In a pneumatic clamp built 150 times a year, this shaft takes the push of a cylinder and turns an arm through 70 degrees and back, 600 times an hour. Along it from the middle of its main bearing, two 8 mm bronze bushes lie within 16 mm to each side, the arm's plates sit on it out to 21.2 mm, a clamping hub grips it from -21.2 to -35.2 mm, cranks with 8 x 6 mm flatted holes sit at 32.6 to 40.6, 44.8 to 52.8 and 63.2 to 71.2 mm, and a 6 mm bush supports it from 72 to 82 mm. The worst load is 650 N across it at 58 mm with 11 N m of torque to the hub, in reach of solvent.

Torque has to pass through a clamping hub and three cranks without slipping, so I give the shaft two flats, 5.98 mm apart, from 21.2 mm outward on both sides. Between them it stays round, 7.96 mm, for the bushes and the arm's plates. At 71.5 mm it steps down to 5.96 mm for the end bush, small enough for the cranks to slide over.

Bending decides the material. With supports at about 11 and 77 mm, 650 N at 58 mm makes 650 x 47 x 19 / 66 = 8.8 N m. Counting only a 5.98 mm round core, that is 420 MPa, and the torque adds 260 MPa of shear. Soft 304 would bend for good. 420 can be hardened, still resists solvent, and gives the bronze a hard partner.

It is turned, the flats are milled, and after hardening, round and flats are ground to size.

The part in build123d (millimetres):

```python
"""Drive shaft."""

from build123d import *

TABLE_D = 160
PIVOT_D = 8
PIVOT_FLAT = 3
JOURNAL_D = 6
BUSH_LENGTH = 8
BUSH_FLANGE = 2
UPRIGHT_W = 28
STEADY_X = 74
SIDE_PLAY = 0.2
PIN_PLAY = 0.04
FLAT_PLAY = 0.02
ROOT_W = UPRIGHT_W + 2 * (BUSH_FLANGE + SIDE_PLAY)
ARM_T = 5
ARM_HUB_T = 14
ARM_OUT = ROOT_W / 2 + ARM_T
LEAD_IN = 0.5
BOTH = (-1, 1)
CUT = Mode.SUBTRACT


def block(x0, x1, y0, y1, z0, z1, mode=Mode.ADD):
    with Locations(((x0 + x1) / 2, (y0 + y1) / 2, (z0 + z1) / 2)):
        Box(abs(x1 - x0), abs(y1 - y0), abs(z1 - z0), mode=mode)


def outline(points, plane=Plane.XY, radius=0):
    with BuildSketch(plane) as sketch:
        Polygon(*points, align=None)
        if radius:
            fillet(sketch.vertices(), radius)
    return sketch.sketch


def turned(profile):
    """A profile of (diameter, z), revolved about z."""
    revolve(outline([(d / 2, z) for d, z in profile], Plane.XZ), Axis.Z)


SHAFT_D, SHAFT_FLAT, SHAFT_END_D, SHAFT_START = PIVOT_D - PIN_PLAY, PIVOT_FLAT - FLAT_PLAY / 2, JOURNAL_D - PIN_PLAY, -ARM_OUT - ARM_HUB_T
DRIVE_SHAFT = [(SHAFT_D, STEADY_X - BUSH_FLANGE - LEAD_IN), (SHAFT_END_D, STEADY_X - BUSH_FLANGE - LEAD_IN), (SHAFT_END_D, STEADY_X + BUSH_LENGTH)]
profile = DRIVE_SHAFT

with BuildPart() as part:
    turned([(0, SHAFT_START), (SHAFT_D, SHAFT_START), *profile, (0, profile[-1][1])])
    rims = part.edges().filter_by(GeomType.CIRCLE).sort_by(Axis.Z)
    chamfer([rims[0], rims[-1]], LEAD_IN)
    for side in BOTH:
        for face in BOTH:
            block(face * SHAFT_FLAT, face * PIVOT_D, -PIVOT_D, PIVOT_D, side * ARM_OUT, side * TABLE_D, CUT)

result = part.part
```
